Two driven rollers stretch film in a wrapping machine. Each is a steel tube that stands upright, and this part forms its lower end and runs in a bearing.

- The tube is 60 mm outside, bored to 55 mm for a depth of 32 mm.
- The bearing is a 6203 (17 × 40 × 12 mm), flush in a floor plate. Its upper face is 19 mm below the tube's end. It locates the roller in height and carries its weight.
- From 9 to 12 mm above the bearing a swinging plate passes close by; stay within 30 mm diameter there.
- Film pulls sideways on the roller with up to 350 N, shared by both ends, at 353 rpm. The drive is at the other end.
- The roller isn't taken apart again.
- Two per machine, 600 a year.

Seat and plug must share one axis or the roller wobbles, so both are turned from a single bar. The load is light: 175 N at the bearing, 25 mm from the tube's end, puts less than 4 MPa on the 23 mm neck. Mild steel S235 is enough, and it is zinc plated, with seat and plug masked: 8 µm of zinc would add 0.016 mm to their diameters and make the seat's light press a heavy one.

The plug is 55.06 mm in diameter and 30 mm long. Pressed into the 55 mm bore, it holds by 0.06 mm of interference, with neither weld nor screw; a 1 mm chamfer starts it straight. A flange of 60 mm, 3 mm thick, stops against the tube's end and so fixes the roller's length.

Below the flange the part narrows to 23 mm for 16 mm. That gives the swinging plate its room and makes a shoulder that rests on the bearing's inner ring only. The seat is 17.01 mm, a light press, and 12 mm long like the bearing.

CAD program (CadQuery, mm):

```python
"""Foot journal, drawn upside down: z = 0 is the bearing's upper face, and z runs down from there."""

import cadquery as cq

FLOOR_Z = 40
ROOF_Z = 622
MID_Z = (FLOOR_Z + ROOF_Z) / 2
ROLLER_TUBE = 60
ROLLER_L = 544

PLUG_D, PLUG_L, PLUG_FLANGE, PLUG_TIGHT = 55, 30, 3, 0.06
ROLLER_Z = (MID_Z - ROLLER_L / 2, MID_Z + ROLLER_L / 2)


def journal(seat_l, seat_chamfer):
    """The plug and its flange, the shoulder at z = 0 and a seat of 17 k5 for a 6203."""
    face, plug = ROLLER_Z[1] - ROOF_Z, PLUG_D + PLUG_TIGHT
    return (
        cq.Workplane("XY", origin=(0, 0, face - PLUG_L))
        .circle(plug / 2).extrude(PLUG_L)
        .faces("<Z").edges().chamfer(1)
        .faces(">Z").workplane().circle(ROLLER_TUBE / 2).extrude(PLUG_FLANGE)
        .faces(">Z").edges().chamfer(0.5)
        .faces(">Z").workplane().circle(23 / 2).extrude(-(face + PLUG_FLANGE))
        .faces(">Z").edges().chamfer(0.3)
        .faces(">Z").workplane().circle(17.01 / 2).extrude(seat_l)
        .faces(">Z").edges().chamfer(seat_chamfer)
    )


result = journal(12, 0.8)
```
